Background: the iron core of a 230 V, 50 Hz welding transformer, built up from thin pieces to a length of 111 mm. The windings arrive finished, as closed rings, and the iron has to be fitted round them.

Requirements, from the core's centre:
- The windings pass through the core in two bands, each 50 mm wide, from 17.7 to 34.3 mm above and below centre.
- The iron between the bands carries a peak flux of 6.4 mWb, at no more than about 1.7 T. The return paths carry half each.
- Four M5 tie rods run the length of the core at ±37 across and ±44 up, and squeeze it.
- A sheet casing, 88 wide by 104 high inside, is slid on over the finished core.
- Joints in the iron must not lie over each other from layer to layer.
- About 1.8 million pieces a year.

Closed rings can't be threaded on a closed core, so each layer is two equal halves, pushed in from either side. The piece is stamped from 0.5 mm M400-50A electrical steel with insulated faces; at nearly two million a year a die is the only sensible way.

The centre limb is 35 mm high. Over 111 mm, less the coating, that is about 3,770 mm² and 1.70 T. Yokes of 17.5 mm and side legs of 18 mm carry half the flux each.

One yoke ends 12 mm short of the middle and the other 12 mm past it, and the limb's end slants between the same limits. Turning every second layer over therefore laps the yoke joints by 24 mm and crosses those in the limb.

The windows are 51 × 17 mm. Their mouths are rounded to 1 mm so that they don't catch the windings' insulation, and the outer corners to 2 mm, which helps the casing on. The 5.5 mm rod holes keep 3.75 mm from the edge.

The model, in CadQuery:

```python
"""Lamination. Half a layer. Its unequal yokes and its slanted centre limb lap those of the next layer, which is turned over."""

import cadquery as cq

CLEAR = {4: 4.5, 5: 5.5, 6: 6.6, 10: 10.5, 12: 12.5, 14: 14.5}
CORE_W = 87
CORE_H = 104
CORE_R = 2
LEAF = 0.5
MOUTH_R = 1
LIMB = 35
TUNNEL_W = 51
TUNNEL_H = 17
STAGGER = 12
TIE_Y = 37
TIE_Z = 44

limb, yoke = LIMB / 2, LIMB / 2 + TUNNEL_H
outline = [
    (STAGGER, -limb), (TUNNEL_W / 2, -limb), (TUNNEL_W / 2, -yoke), (STAGGER, -yoke), (STAGGER, -CORE_H / 2), (CORE_W / 2, -CORE_H / 2),
    (CORE_W / 2, CORE_H / 2), (-STAGGER, CORE_H / 2), (-STAGGER, yoke), (TUNNEL_W / 2, yoke), (TUNNEL_W / 2, limb), (-STAGGER, limb),
]

result = (
    cq.Workplane("XY")
    .polyline(outline).close()
    .pushPoints([(TIE_Y, -TIE_Z), (TIE_Y, TIE_Z)])
    .circle(CLEAR[5] / 2)
    .extrude(LEAF)
    .edges("|Z and >X").fillet(CORE_R)
    .edges("|Z")
    .edges(cq.selectors.BoxSelector((-STAGGER - 1, -yoke - 1, -1), (STAGGER + 1, yoke + 1, LEAF + 1)))
    .fillet(MOUTH_R)  # lead-ins for the windings
)
```
